- Hinge-side wall of a carrying case's lid. It carries two hinges and two of the four feet on which the case stands.
- Positions in mm from the middle of the lid rim's face: x along the wall, y toward the lid's top.
- Rim slot: 6.6 wide, y = 4 to 12; it also takes a 0.3 facing.
- The lid's top meets the inner face at y = 41.4 to 47.4, the end walls at x = ±288.4 to ±294.4. Trims close the outline at y = 47.7 and x = ±294.7.
- 3 mm rivets: hinges (±185, 8), (±207, 8), (±196, 25); rim corners (±272, 8); caps (±280, 33); trim (±88, 37.5). Wall thickness shifts these fittings slightly.
- 4 mm rivets, one per foot: (±240, 22.5).
- A 15 N push on the open lid, 163 mm from the pin, puts 15 x 163/2 = 1,220 N mm on each 34 mm wide hinge.
- Standing, the 100 N case puts 38% of its weight on these two feet, 19 N each.
- 200 a year, used indoors and in light showers.

Hinges, feet, caps and trim all fasten to this narrow wall, so it needs enough thickness to hold rivets and to glue to its neighbours. Plywood 6 mm thick does both, and with its facing it leaves 0.3 mm for glue in the rim's slot.

The panel measures 589.4 x 43.7 mm. It runs the full length between the corner trims, so the end walls butt against its inner face.

The hinge moment is the main load. Counting only the wood under one leaf, less the lower rivet's hole, the stress is 1,220 / ((34 - 3.8) x 6²/6) = 6.7 MPa. That is low for plywood, so the wall needs no local thickening.

Fourteen holes are routed in the same setting as the outline. Twelve are 3.8 mm, which lets 3 mm rivets follow the holes in the metal fittings. The two for the feet are 4.2 mm, close on their 4 mm rivets, because a foot on a single rivet has no second hole to line up with.

The model, in CadQuery:

```python
"""Lid back panel. Here y is 0 at the rim's face, as in the brief, but negative toward the lid's top."""

import cadquery as cq

CASE_L = 592
LID_DEPTH = 49
PLY_T = 6
SKIN = 1.3
LID_WEB = 4
TRIM_FLUTE = 11.5
CAP_RIVET = 16
RIM_RIVET = 8
EAR_RIVET = 24
TRIM_RIVET_X = 88
HANDLE_HOLE = 4.2
PANEL_HOLE = 3.8  # lets the rivets follow the fittings' holes on the thickest plywood
HINGE_Y = 196
HINGE_PITCH = 22
HINGE_LOW_RIVET = 25
FOOT_X, FOOT_IN = 240, 26.5  # on the hinge wall, where the case is set down


def pair(x, y):
    return [(-x, y), (x, y)]


def ear_holes(wall):
    return pair(wall / 2 - EAR_RIVET, -RIM_RIVET)


def cap_holes(wall, depth):
    return pair(wall / 2 - CAP_RIVET, CAP_RIVET - depth)


def trim_holes(depth):
    return pair(TRIM_RIVET_X, TRIM_FLUTE - depth)


def foot_holes(depth):
    return pair(FOOT_X, FOOT_IN - depth)


def fitting_holes(middle, pitch, drop):
    return pair(middle - pitch / 2, -drop) + pair(middle + pitch / 2, -drop)


HINGE_HOLES = fitting_holes(HINGE_Y, HINGE_PITCH, RIM_RIVET)
HINGE_LOW_HOLES = pair(HINGE_Y, -HINGE_LOW_RIVET)


def wall_panel(length, depth, web, thickness, holes, large_holes):
    return (
        cq.Workplane("XY")
        .moveTo(0, -(web + depth - SKIN) / 2)
        .rect(length, depth - SKIN - web)
        .pushPoints(holes)
        .circle(PANEL_HOLE / 2)
        .pushPoints(large_holes)
        .circle(HANDLE_HOLE / 2)
        .extrude(thickness)
    )


thickness = PLY_T
depth = LID_DEPTH
web = LID_WEB
holes = HINGE_HOLES + HINGE_LOW_HOLES
large_holes = foot_holes(LID_DEPTH)

frame_holes = ear_holes(CASE_L) + cap_holes(CASE_L, depth) + trim_holes(depth)

result = wall_panel(CASE_L - 2 * SKIN, depth, web, thickness, holes + frame_holes, large_holes)
```
